When the power fails, a sprung pin must stop the motor shaft of a robot joint by catching this piece. Radii are from the shaft's axis.

- It rides on a bought tolerance ring, 3 mm wide, on a 22 mm shaft. The ring needs a 23 mm bore and slips when the stop is too hard.
- Along the shaft it lies between a 25 mm shoulder and a 29 mm hub, 3 mm apart.
- The pin is 3 mm thick and moves radially, its axis 1.5 mm above the shoulder. Its tip stands at radius 20.7 mm when pulled back and 17.2 mm when dropped.
- The pin must catch within a quarter turn, either way round.
- The shaft runs at up to 3,000 rpm. Held still, it pulls with up to 1.5 Nm.
- The edges take repeated blows from the pin.
- 75 a year.

Four arms put a stop every 90°, so once the pin is down it catches within a quarter turn. More arms would leave less time for the pin to drop between them at speed.

The arms reach radius 20 mm: 0.7 mm clear of the pulled pin and 2.8 mm behind the dropped one. The hub's radius of 15 mm leaves 2.2 mm under the pin's tip and a 3.5 mm wall round the bore.

At 1.5 Nm the pin presses with 81 N at 18.6 mm. On an arm 4 mm wide and 2.9 mm thick that bends the root with about 38 MPa. Blows are harder, but the slipping ring limits them. The edges are what wears, hence 450 HB plate.

Such plate is slow to mill but cuts well by laser, with 1 mm radii at the corners. Only the 23 mm bore is reamed, since the tolerance ring's slip depends on it.

The star is 2.9 mm thick, which leaves it 0.1 mm of play in the 3 mm between shoulder and hub. At the full 3 mm it would have no play to slip in, and rolled plate can come a tenth or more over its nominal thickness: then the star would jam or not go in. So its faces are ground, to 2.9 mm at most.

The model, in build123d:

```python
"""Large brake star."""

from types import SimpleNamespace as Sizes
from build123d import *

LEAD = 0.5  # lead-in chamfer
DRILL_POINT = 0.3  # of the drill's diameter
BEARINGS = {  # bore, outside, width, outside of the inner ring
    "6805": (25, 37, 7, 28.8), "6803": (17, 26, 5, 19.9), "6703": (17, 23, 4, 19), "6701": (12, 18, 4, 14), "626": (6, 19, 6, 10.2)}
SHOULDER_OFFSET = 135.85
SEAM_GAP = 0.8  # between a housing's mouth and the piece that it turns
GEAR_SETBACK = 5
GEAR_PROUD = 0.5
SEAT_LIP = 1.5
END_TURNS = 2
WAVE = 1.5  # working height of a bearing's wave washer
SPACER = Sizes(m=3, length=18, flats=5.5, stud=5, depth=7, short=8)
STAR = Sizes(lift=2.5, thick=3, play=0.1, arms=4, arm=4, ring=0.5, spring=0.1)  # thick: with its play, from shoulder to hub
BOARD = Sizes(thick=1.6, hole=3.2, notch=7, notch_depth=7)


def joint_sizes(**given):
    """A joint's sizes, with the heights of its stack worked out from the output up."""
    j = Sizes(**given)
    j.journal, j.seat, j.bearing_width, j.ring = (v / k for v, k in zip(BEARINGS[j.bearing], (2, 2, 1, 2)))
    j.inner, j.band, j.lip = j.r - j.wall, j.spigot - LEAD, j.seat - 2
    j.mouth = SEAM_GAP - j.out
    j.gear_low = GEAR_SETBACK - j.out
    j.gear_top = j.gear_low + j.gear_length
    j.output_face = j.gear_low - GEAR_PROUD
    j.recess = j.output_face - j.flange_web
    j.flange_hub = j.output_face + j.race_width / 2 - 1
    j.cam_top = j.gear_top - 1
    j.shoulder = j.gear_top + j.plate
    j.web_top = j.shoulder + j.web
    j.front_bearing = j.gear_top + SEAT_LIP
    j.stator_low = j.front_bearing + j.bearing_width + 1
    j.stator_top = j.stator_low + j.stator_length
    j.roof = j.stator_top + END_TURNS
    j.back = j.roof + j.bearing_width + WAVE + SEAT_LIP
    j.board_z = j.back + SPACER.length
    j.boss_z = j.board_z + BOARD.thick + SPACER.short
    return j


LARGE = joint_sizes(
    name="Large", r=59, neck=57, out=65.15, port=SHOULDER_OFFSET - 65.15, top=72, fall=8, seam=35, slant=23, crown=10, post=48,
    wall=3.5, lid_wall=2.5, socket=52, spigot=11, spigot_wall=7, coupling_z=-5.8, dowel=(4, 10), coupling=(4, 10, 8),  # thread, length, count
    gear=55, gear_length=36, race=42, race_width=18, cup=31.5, cam=12, pilot=12,  # size 25
    gear_screws=(4, 45, 9), gear_circle=50, gear_phase=0, flange_screws=(5, 14, 8), flange_circle=36, flange_web=6,
    plate=4, web=9, pot=46, stator=42.5, stator_bore=26, stator_length=26, lead_r=34, bearing="6805",
    shaft=14, shaft_bore=9.5, cam_seat=12, tail=11, tube=8.5, tube_bore=7.5, tube_bearing="6703", star=20, star_root=15,
    board=53, board_flat=40, board_bore=8.5,
    rated=105, peak=150, amps=9)  # 1.4 Nm x 100 x 0.75; the gear bears 108 on average and 157 at starts


def outline(points, plane=Plane.XY):
    """A closed sketch through (u, v), (u, v, chamfer) or (u, v, 0, radius)."""
    corners, rounds = [], []
    for before, here, after in zip([points[-1], *points[:-1]], points, [*points[1:], points[0]]):
        at = Vector(here[:2])
        if len(here) == 3 and here[2]:
            corners += [at + (Vector(other[:2]) - at).normalized() * here[2] for other in (before, after)]
        else:
            corners.append(at)
            rounds += [(at, here[3])] if len(here) == 4 else []
    if sum(a.cross(b).Z for a, b in zip(corners, corners[1:] + corners[:1])) < 0:
        corners.reverse()
    with BuildSketch(plane) as sketch:
        Polygon(*[(c.X, c.Y) for c in corners], align=None)
        for at, radius in rounds:
            fillet(sketch.vertices().sort_by_distance(at)[0], radius)
    return sketch.sketch


def half_section(*points):
    """Half a section about z, as (radius, z)."""
    return outline(points, Plane.XZ)


def hole(body, mouths, wall, **callout):
    """Cuts a hole whose wall is (radius, z) at each mouth, and enters it in the piece's hole table."""
    if not hasattr(body, "holes"):
        body.holes, body.blank = [], body.part
    body.holes += [Sizes(at=mouth.position, along=-mouth.z_axis.direction, **callout) for mouth in mouths]
    with BuildPart(mode=Mode.PRIVATE) as cutter:
        revolve(half_section((0, 0), *wall), Axis.Z)
    with Locations(*mouths):
        add(cutter.part, mode=Mode.SUBTRACT)


def hole_end(d, depth, blind):
    return [(d / 2, -depth), (0, -depth - blind * DRILL_POINT * d)]


def ream(body, mouths, d, depth, blind=False):
    pilot, deep = round((d - 0.2) * 20) / 20, depth + blind
    end = [(d / 2, -depth), (pilot / 2, -depth), *hole_end(pilot, deep, True)] if blind else hole_end(d, depth, False)
    hole(body, mouths, [(d / 2, 0), *end], kind="ream", d=pilot, depth=deep, blind=blind, size=d, length=depth)


def finished(body):
    """The piece, with its hole table and its shape before drilling."""
    piece = body.part
    piece.holes, piece.blank = body.holes, body.blank
    return piece


j = LARGE
thick = STAR.thick - STAR.play  # at most: the faces are ground, so that the star can slip

with BuildPart() as body:
    with BuildSketch() as sketch:
        with PolarLocations(j.star / 2, STAR.arms):
            Rectangle(j.star, STAR.arm)
        Circle(j.star, mode=Mode.INTERSECT)
        Circle(j.star_root)
        fillet(sketch.vertices(), 1)
    extrude(amount=thick)
    ream(body, [Pos(0, 0, thick)], 2 * (j.tail + STAR.ring), thick)

result = finished(body)
```
